Inside a robot's dry hull, three of these pieces bridge the width: two hold down an 11 kg battery, and two, one of them the same, carry the electronics tray above it. Measured from the middle of the cross member's top, which is 36 mm wide, the battery reaches 150 mm to each side and from 2.3 to 132.3 mm up; M6 nuts sit in the cross member at ±172 mm, and ribs on the hull's walls begin at ±183.7 mm. On top, rubber mounts with M4 threads facing down stand at ±135 mm, and 5 mm foam pads at ±95 mm, to be squeezed by about 30%, lie between battery and strap. A 3 g shock lifts the battery with 162 N per strap; 300 are needed a year.

A bridge with two feet does both jobs, so one piece serves all three places. It is 5052-H32 sheet, 3.04 mm thick, laser cut and folded four times with an inner radius equal to the thickness. This alloy bends without cracking and needs no coating in a dry hull.

The legs pass the battery by 0.5 mm. The crown's underside is 3.6 mm above it, which squeezes the pads by 28% and leaves room for the 2.2 mm heads of the screws that go up into the rubber mounts.

The feet end at 182.5 mm, just short of the ribs, and have 6.6 mm holes. The strap is as wide as the cross member, 36 mm. Under the shock each pad pushes with 81 N, 57 mm from the leg: 4.6 N m on 55 mm³ is 83 MPa, well below yield.

CAD program (build123d, mm):

```python
"""Battery strap."""

from build123d import *

CLEAR = {2: 2.4, 3: 3.4, 4: 4.5, 5: 5.5, 6: 6.6, 8: 9}  # ISO 273 medium clearance holes
GAUGE_16 = 1.52
GAUGE_13 = 2.28
GAUGE_11 = 3.04
TRAY_T = GAUGE_16
FLOOR_Z = 82
FLOOR_TOP = FLOOR_Z + TRAY_T
MEMBER_W = 36
MEMBER_H = 20
MEMBER_TOP = FLOOR_TOP + MEMBER_H
BATTERY = (300, 220, 130)
STOP_T = GAUGE_13
PAD_GAP = 3.6
STRAP_T = GAUGE_11
STRAP_FOOT = 29
STRAP_BOLT_X = 172
BATTERY_Z = MEMBER_TOP + STOP_T
STRAP_TOP = BATTERY_Z + BATTERY[2] + PAD_GAP + STRAP_T
MOUNT_X = 135
DOWN = (Align.CENTER, Align.CENTER, Align.MAX)


def beside(line, distance):
    """The polyline that runs at a distance to the left of another."""
    ways = [(Vector(b) - Vector(a)).normalized() for a, b in zip(line, line[1:])]
    lefts = [Vector(-w.Y, w.X) for w in ways]
    return [tuple(Vector(p) + (a + b) * (distance / (1 + a.dot(b))))[:2] for p, a, b in zip(line, lefts[:1] + lefts, lefts + lefts[-1:])]


def bent_section(plane, line, thickness, radius):
    """The section of a folded sheet that lies to the left of a polyline, with the same inner radius in each bend."""
    turns = [(Vector(b) - Vector(a)).cross(Vector(c) - Vector(b)).Z > 0 for a, b, c in zip(line, line[1:], line[2:])]
    other = beside(line, thickness)
    with BuildSketch(plane) as section:
        Polygon(*line, *other[::-1], align=None)
        for left, *corners in zip(turns, line[1:], other[1:]):
            for corner, outer in zip(corners, (left, not left)):
                fillet(section.vertices().sort_by_distance((*corner, 0))[0], radius + thickness * outer)
    return section.sketch


def holes(plane, spots, diameter, depth):
    """Holes from a plane down into the piece."""
    with Locations(*[plane.location * Pos(x, y) for x, y in spots]):
        Cylinder(diameter / 2, depth, align=DOWN, mode=Mode.SUBTRACT)


def top(z):
    return Plane.XY.offset(z)


STRAP_X, STRAP_H = BATTERY[0] / 2 + 0.5 + STRAP_T, STRAP_TOP - MEMBER_TOP
STRAP_LINE = [(STRAP_X + STRAP_FOOT, STRAP_T), (STRAP_X, STRAP_T), (STRAP_X, STRAP_H), (-STRAP_X, STRAP_H), (-STRAP_X, STRAP_T), (-STRAP_X - STRAP_FOOT, STRAP_T)]

with BuildPart() as strap:
    extrude(bent_section(Plane.XZ, STRAP_LINE, STRAP_T, STRAP_T), MEMBER_W / 2, both=True)
    holes(top(STRAP_T), [(-STRAP_BOLT_X, 0), (STRAP_BOLT_X, 0)], CLEAR[6], STRAP_T)
    holes(top(STRAP_H), [(-MOUNT_X, 0), (MOUNT_X, 0)], CLEAR[4], STRAP_T)

result = strap.part
```
